This is the last straight length of track before the bend of a bottle conveyor. A plastic slat chain slides on it, dry, at 243 mm/s, with about 1 kg of product on every 130 mm.

Measure from the bay's middle, the side plate's inner face and the top of the cross rib that the track lies on.

- The bay is 719.2 mm long. Other tracks begin at both ends.
- The chain's middle runs 41.5 from the plate. Its slats are 82.6 wide, with their underside at 40. Links 24 wide hang below them, then 20 mm rollers down to 20.
- The steel side plate has a round 9 mm hole at -13.4, and slots 9 x 13 at -264.4, 190.6 and 249.6, all 10 up.
- Front and rear lane use the same piece; the plate is then on its other side.

Everything is hosed, and may warm by 40 K. We need 120 a year.

A dry chain under a daily hose asks for a track that is slippery and can't rust, hence UHMW-PE. One extruded profile is sawn to length, chamfered and tapped.

The profile is 83 wide and 40 high, with a groove 27 wide and 24 deep. The slats slide on both shoulders. The links have 1.5 mm on each side, and the rollers hang 4 above the groove's floor.

Heat decides the length. This plastic grows about 0.16 mm per metre and kelvin more than steel: 0.16 x 0.714 x 40 = 4.6 mm. At 714.2 the piece leaves 5 mm in its bay. The screw in the round hole fixes it near its middle. The furthest of the others moves by 0.16 x 0.263 x 40 = 1.7 mm, within the 2 that its slot allows.

M8 threads 22 deep don't reach under the groove. Both sides are tapped, so one piece serves either lane. Chamfers of 1.5 on the upper ends lead the slats on.

The model, in build123d:

```python
"""Track E. Origin: the middle of its underside, 41.5 from the side plate's inner face."""

import math
from build123d import *

X, Y, Z = Vector(1, 0, 0), Vector(0, 1, 0), Vector(0, 0, 1)
SIDES = (-1, 1)
CUT = Mode.SUBTRACT


def at(point, way=Z, x=None):
    """The place whose z axis points along way, and whose x axis along x."""
    return Plane(Vector(point), x_dir=x or (Y if abs(Vector(way).X) > 0.9 else X), z_dir=way).location


def outline(points):
    """A face through corners (u, v) or (u, v, radius)."""
    corners, ends = [Vector(p[0], p[1]) for p in points], []
    for k, (p, here) in enumerate(zip(points, corners)):
        if len(p) < 3 or not p[2]:
            ends.append([here])
            continue
        back, ahead = (corners[k - 1] - here).normalized(), (corners[(k + 1) % len(points)] - here).normalized()
        half = math.acos(back.dot(ahead)) / 2
        leg = p[2] / math.tan(half)
        ends.append([here + back * leg, here + (back + ahead).normalized() * (p[2] / math.sin(half) - p[2]), here + ahead * leg])
    edges = []
    for before, this in zip(ends[-1:] + ends, ends):
        if (this[0] - before[-1]).length > 1e-6:
            edges.append(Edge.make_line(before[-1], this[0]))
        if len(this) == 3:
            edges.append(Edge.make_three_point_arc(*this))
    return Face(Wire(edges))


def prism(axis, points, a, b, mode=Mode.ADD):
    """An outline extruded from a to b along an axis. Its corners are (y, z) for X, (x, z) for Y and (x, y) for Z."""
    plane, way = {"X": (Plane.YZ, X), "Y": (Plane.XZ, Y), "Z": (Plane.XY, Z)}[axis]
    extrude(Pos(way * min(a, b)) * plane.location * outline(points), abs(b - a), dir=way, mode=mode)


def boss(points, way, d, length, mode=Mode.ADD):
    """Round bosses that rise from the points along way."""
    with Locations(*[at(p, way) for p in points]):
        Cylinder(d / 2, length, align=(Align.CENTER, Align.CENTER, Align.MIN), mode=mode)


def drill(points, way, d, depth):
    """Holes that go in at the points along way; tapped holes are drawn at the thread's diameter."""
    boss(points, way, d, depth, CUT)


CHAIN_PITCH = 40
STRAIGHT_LINKS = 98
LOOP_X, LOOP_HALF = 270, STRAIGHT_LINKS * CHAIN_PITCH / 2  # its middle, and from there to a wheel
SEAM = 162
SIDE_HALF = LOOP_HALF - SEAM
TRACK_Z = 122
TRACK_TOP = 162
TRACK_W = 83
TRACK_GROOVE = 27
TRACK_TAP = 22
TRACK_XS, TRACK_SCREW_Z = (-1423, -1174, -931, -717, -470, -215, 105, 394, 577, 680, 974, 1234, 1444, 1695, 1899, 1958), 132
TRACKS = [f"Track {letter}" for letter in "ABCDE"]  # from the left
TRACK_PITCH = 2 * SIDE_HALF / len(TRACKS)
TRACK_GAP = 5
TRACK_LEAD = 1.5  # the chamfer that leads the slats onto each length


def track_screws(name):
    """A track's middle and its screws. The first, nearest the middle, fixes it; the others slip in slots as it grows."""
    middle = LOOP_X - SIDE_HALF + (TRACKS.index(name) + 0.5) * TRACK_PITCH
    return middle, sorted((x for x in TRACK_XS if abs(x - middle) < TRACK_PITCH / 2), key=lambda x: abs(x - middle))


def track_section():
    half, groove, high = TRACK_W / 2, TRACK_GROOVE / 2, TRACK_TOP - TRACK_Z
    return [(-half, 0), (half, 0), (half, high), (groove, high), (groove, 16), (-groove, 16), (-groove, high), (-half, high)]


name = "Track E"

(middle, xs), half, top = track_screws(name), (TRACK_PITCH - TRACK_GAP) / 2, TRACK_TOP - TRACK_Z
with BuildPart() as strip:
    prism("X", track_section(), -half, half)
    for s in SIDES:
        drill([(x - middle, s * TRACK_W / 2, TRACK_SCREW_Z - TRACK_Z) for x in xs], -s * Y, 8, TRACK_TAP)
        prism("Y", [(s * half, top), (s * (half - TRACK_LEAD), top), (s * half, top - TRACK_LEAD)], -TRACK_W / 2, TRACK_W / 2, CUT)

result = strip.part
```
